Seals a service hole in a motor's rear wall, and comes out by hand, without a tool, when a mechanic needs the hole.
- Datum: the wall's outer face round the hole.
- Hole: 8 mm, through a 2.2 mm wall. Behind it the space is 11.6 mm across.
- A shaft end turns at 8,100 rpm on the hole's axis, 6 mm in from the datum. It must not be touched.
- The face is the top of a round boss, about 15 mm across, 2 mm above the surrounding cover.
- On one side a connector starts 8.7 mm from the axis; the opposite side is free to 25 mm.
- Splash water, short immersion, oil; -40 to 140 °C.
- 100,000 a year.

Sealing, holding and removal by hand can all come from one piece of rubber. FKM stands the oil and 140 °C, but common grades go stiff near -20 °C and then no longer press on the wall. For -40 °C it must be a low-temperature grade, with a TR10 of -40 °C or lower. It is compression moulded, parted under the head.

The stem is 9 mm across in the 8 mm hole, so it presses on the wall all round. A 5.4 mm bore makes it hollow, and it can fold inward as it goes in. Behind the wall a rounded bead stands 0.23 mm proud of the stem, small enough to strip from the mould and to pull back through the hole. The nose tapers to 7.6 mm to find the hole and ends 4.6 mm in, 1.4 short of the shaft.

The head is 13 mm across and 1.5 thick, and rests on the boss. A 9 mm wide tab reaches 20 mm from the axis, away from the connector. It overhangs the boss and stands 2 mm clear of the cover, so a fingertip can lift its edge, and two raised bars give grip.

CAD program (CadQuery, mm):

```python
"""Service plug. A hollow stem with a ramped bead; the tab stands clear of the cover, so that a finger peels the plug out."""

import cadquery as cq

COVER_WALL = 2.2
KEY_HOLE = 8
PLUG_D, PLUG_BORE, PLUG_HEAD, PLUG_TAB, PLUG_BEAD, PLUG_NOSE = 9, 5.4, (13, 1.5), (9, 20), 0.3, 2.4

neck, (d, h), (wide, long), nose = PLUG_D / 2, PLUG_HEAD, PLUG_TAB, COVER_WALL + PLUG_NOSE

tab = cq.Workplane("XY").center(0, long / 2).slot2D(long, wide, 90).extrude(-h)
head = (
    cq.Workplane("XY")
    .circle(d / 2)
    .extrude(-h)
    .union(tab)
    .edges("|Z")
    .edges(cq.selectors.BoxSelector((-d, 1, -h), (d, d / 2, 0)))
    .fillet(wide / 2)
    .faces("<Z")
    .edges()
    .fillet(h / 2)
)

ribs = (
    cq.Workplane("XY", origin=(0, long - wide / 2, -h))
    .rarray(1, 2 * h, 1, 2)
    .slot2D(wide - 2 * h, h)
    .extrude(-h / 2)
)

stem = (
    cq.Workplane("XZ")
    .polyline([
        (PLUG_BORE / 2, 0),
        (neck, 0),
        (neck, COVER_WALL),
        (neck + PLUG_BEAD, COVER_WALL + 2 * PLUG_BEAD),
        (KEY_HOLE / 2 - 0.2, nose),
        (PLUG_BORE / 2 + 0.1, nose),
    ])
    .close()
    .revolve(360, (0, 0, 0), (0, 1, 0))
    .edges(cq.selectors.RadiusNthSelector(-1))
    .fillet(0.5)
)

result = head.union(ribs).union(stem)
```
